Please design the end segment of a robot's thumb: human in look, with a nail, and broad enough to oppose a finger.

From its hinge, with x toward the tip and z toward the back, in mm:
- A fork 10.1 wide inside carries it on a 2 mm pin; the bush, pressed into this part, is 3 outside and 10 long, and keeps it central in the fork. It bends from -11 to 61°.
- One coupling bar, 2 thick, comes along the mid-plane from the root, passes under the bush and ends on a 2 mm pin at (3.3, -2.9).
- A return spring pulls toward the root with up to 10.5 N, at y 3. It hooks over a 1.5 mm spring pin at (-2.2, 2.1).
- The rubber pad has a flat back, 25.2 x 17.8, and two pegs 2.4 in diameter, 2 long, 7 apart. The point midway between them lies 1 nearer the root than the pad's middle.

The pad presses with 12 N, 23 from the hinge. 200 a year, indoors.

Because the bar arrives on the mid-plane, the root is a tongue split from below. It is 5.4 mm wide, and its 2.2 mm slot leaves two cheeks of 1.6 mm that hold the bar's pin on both sides. The slot's roof lies 0.6 mm above the hinge's axis, so the bar can pass under the bush.

A small ear behind the hinge takes the spring pin. The pin stands out on one side of the tongue, so the spring runs beside the bar.

Moments are small, 12 x 0.023 = 0.28 N m, and the surface shows, so it is milled from 6061-T6 and anodised. The body is 19.2 mm wide, narrows to a nose 28 mm from the hinge, and is cut back underneath to allow the bend.

The pad's flat seat rises 30° toward the tip. Two blind holes, 2.5 x 2.3 mm, key it while the adhesive sets. A coved flat forms the nail.

CAD program (CadQuery, mm):

```python
"""Thumb tip."""

import math
import cadquery as cq

NAIL_COVE = 3.6
PAD_PEG_D, PAD_PEG_LENGTH, PAD_PEG_PITCH = 2.5, 2, 7
PIN_D = 2
BUSH_D = 3
TONGUE = 5.4
BAR_SLOT = 2.2
BAR_SLOT_ROOF = 0.6
SPRING_PIN = (-2.2, 2.1)
SPRING_PIN_D = 1.5
THUMB_TIP_PIN = (3.3, -2.9)
THUMB_TIP_ROWS = [(3.1, 9.6, -10, 7, 3.2), (10, 9.6, -10, 6.8, 3.0), (17, 9.1, -8.5, 6.1, 2.7), (22.5, 7.7, -5.5, 5.0, 2.4), (26, 5.2, -2.6, 3.8, 2.2), (27.5, 2.8, -0.6, 2.7, 2), (28, 1.0, 0.6, 1.7, 2)]
THUMB_SEAT = ((17.9, -3.4), 30)
THUMB_NAIL = ((14, 6.1), 12, 7.5)


def belt(plane, *discs):
    """The outline of a belt round discs (x, y, r), taken anticlockwise. No r is a sharp corner."""
    discs = [(complex(d[0], d[1]), d[2] if len(d) > 2 else 0) for d in discs]
    normals = []
    for (a, ra), (b, rb) in zip(discs, discs[1:] + discs[:1]):
        turn = -math.acos((ra - rb) / abs(b - a))
        normals.append((b - a) / abs(b - a) * complex(math.cos(turn), math.sin(turn)))
    outline = cq.Workplane(plane)
    for k, (centre, r) in enumerate(discs):
        before, after = normals[k - 1], normals[k]
        start = centre + r * before
        outline = outline.lineTo(start.real, start.imag) if k else outline.moveTo(start.real, start.imag)
        if r:
            middle = centre + r * (before + after) / abs(before + after)
            end = centre + r * after
            outline = outline.threePointArc((middle.real, middle.imag), (end.real, end.imag))
    return outline.close()


def drill(at, way, d, depth, point):
    """A hole whose full diameter is depth deep; point is the angle of the drill's tip."""
    tip = cq.Solid.makeCone(d / 2, 0, d / 2 / math.tan(math.radians(point / 2)), at + way * depth, way)
    return cq.Workplane(obj=cq.Solid.makeCylinder(d / 2, depth, at, way)).union(cq.Workplane(obj=tip))


def arch(half_width, height, fullness, steps):
    """Evenly spaced points (y, z) on half a superellipse, from +y over the top to -y."""
    fine = []
    for k in range(721):
        c, s = math.cos(math.pi * k / 720), abs(math.sin(math.pi * k / 720))
        r = (abs(c / half_width) ** fullness + abs(s / height) ** fullness) ** (-1 / fullness)
        fine.append(complex(r * c, math.copysign(r * s, height)))
    run = [0]
    for a, b in zip(fine, fine[1:]):
        run.append(run[-1] + abs(b - a))
    points, k = [], 0
    for step in range(steps + 1):
        s = run[-1] * step / steps
        while k < len(fine) - 2 and run[k + 1] < s:
            k += 1
        p = fine[k] + (fine[k + 1] - fine[k]) * (s - run[k]) / (run[k + 1] - run[k])
        points.append((p.real, p.imag))
    return points


def ring(x, upper, lower, mid=0.0):
    """The closed section at x through two arches."""
    edges = []
    for points, way in ((upper, 1), (lower, -1)):
        step = way * math.dist(points[0], points[1])
        edges.append(
            cq.Edge.makeSpline(
                [cq.Vector(x, y, mid + z) for y, z in points],
                tangents=[cq.Vector(0, 0, step), cq.Vector(0, 0, -step)],
                parameters=list(range(len(points))),
                scale=False,
            )
        )
    return cq.Wire.assembleEdges(edges)


def oblong(x, half_width, half_height, fullness, mid=0.0):
    return ring(x, arch(half_width, half_height, fullness, 16), arch(half_width, -half_height, fullness, 16), mid)


def row_at(rows, x):
    """The row at x, on smooth curves through the given rows that never overshoot them."""
    k = max(i for i in range(len(rows) - 1) if rows[i][0] <= x or i == 0)
    h = rows[k + 1][0] - rows[k][0]
    t, out = (x - rows[k][0]) / h, []
    for column in range(1, len(rows[0])):
        rates = [(b[column] - a[column]) / (b[0] - a[0]) for a, b in zip(rows, rows[1:])]
        slopes = [rates[0], *(2 * p * q / (p + q) if p * q > 0 else 0 for p, q in zip(rates, rates[1:])), rates[-1]]
        out.append((1 + 2 * t) * (1 - t) ** 2 * rows[k][column] + t * (1 - t) ** 2 * h * slopes[k] + t * t * (3 - 2 * t) * rows[k + 1][column] + t * t * (t - 1) * h * slopes[k + 1])
    return out


def tip_body(rows):
    first, last = rows[0][0], rows[-1][0]
    stations = [first + (last - first) * math.sin(math.pi / 2 * k / 11) / math.sin(math.pi / 2 * 10 / 11) for k in range(11)]
    return cq.Solid.makeLoft([oblong(x, half, (z1 - z0) / 2, n, (z0 + z1) / 2) for x in stations for half, z0, z1, n in [row_at(rows, x)]])


def facet(point, slope, way):
    """A plane through (x, z) that rises by slope toward the tip and faces up (way 1) or down (-1)."""
    c, s = math.cos(math.radians(slope)), math.sin(math.radians(slope))
    return cq.Plane(origin=(point[0], 0, point[1]), xDir=(c, 0, s), normal=(-s * way, 0, c * way))


def nail_cutter(root, slope, radius):
    """The nail is a shallow flat with a round, coved root."""
    cutter = (
        cq.Workplane("XY")
        .box(40 + NAIL_COVE / 2, 2 * radius + 0.1, 8, centered=(False, True, False))
        .translate((-NAIL_COVE / 2, 0, 0))
        .edges("|Z")
        .fillet(radius)
        .faces("<Z")
        .edges()
        .fillet(NAIL_COVE)
    )
    return cq.Workplane(obj=cutter.val().moved(facet(root, -slope, 1).location))


def tip_shape(rows, side, seat, nail):
    """A tapered tip with its nail, and the pad's flat seat with two key holes."""
    plane = facet(*seat, -1)
    tip = (
        cq.Workplane(obj=tip_body(rows))
        .intersect(side)
        .cut(cq.Workplane(plane).rect(60, 30).extrude(15))
        .cut(nail_cutter(*nail))
    )
    for x in (-PAD_PEG_PITCH / 2 - 1, PAD_PEG_PITCH / 2 - 1):
        at = plane.toWorldCoords((x, 0, 0))
        tip = tip.cut(drill(at, plane.zDir * -1, PAD_PEG_D, PAD_PEG_LENGTH + 0.3, 118))
    return tip


thumb_tip_side = (
    cq.Workplane("XZ")
    .polyline([(3.1, 12), (3.1, 1.2), (8.6, -12), (35, -12), (35, 12)])
    .close()
    .extrude(15, both=True)
)

thumb_tip_tongue = belt(
    "XZ", (0, 0, 3.2), (*THUMB_TIP_PIN, 2.3), (8, -5.4), (8, 3.2), (*SPRING_PIN, 1.45)
).extrude(TONGUE / 2, both=True)

bar_slot = (
    cq.Workplane("XY", origin=(0.1, 0, -15))
    .rect(12.2, BAR_SLOT)
    .extrude(15 + BAR_SLOT_ROOF)
    .edges("|Z")
    .fillet(1.05)
)

cross_holes = (
    cq.Workplane("XZ")
    .circle(BUSH_D / 2)
    .moveTo(*THUMB_TIP_PIN)
    .circle(PIN_D / 2)
    .moveTo(*SPRING_PIN)
    .circle(SPRING_PIN_D / 2)
    .extrude(TONGUE, both=True)
)

# A lead-in at the +y face, from which the bush is pressed
lead_in = cq.Solid.makeCone(
    BUSH_D / 2 + 0.2, BUSH_D / 2 - 0.1, 0.3, cq.Vector(0, TONGUE / 2, 0), cq.Vector(0, -1, 0)
)

result = (
    tip_shape(THUMB_TIP_ROWS, thumb_tip_side, THUMB_SEAT, THUMB_NAIL)
    .union(thumb_tip_tongue)
    .cut(bar_slot)
    .cut(cross_holes)
    .cut(cq.Workplane(obj=lead_in))
)
```
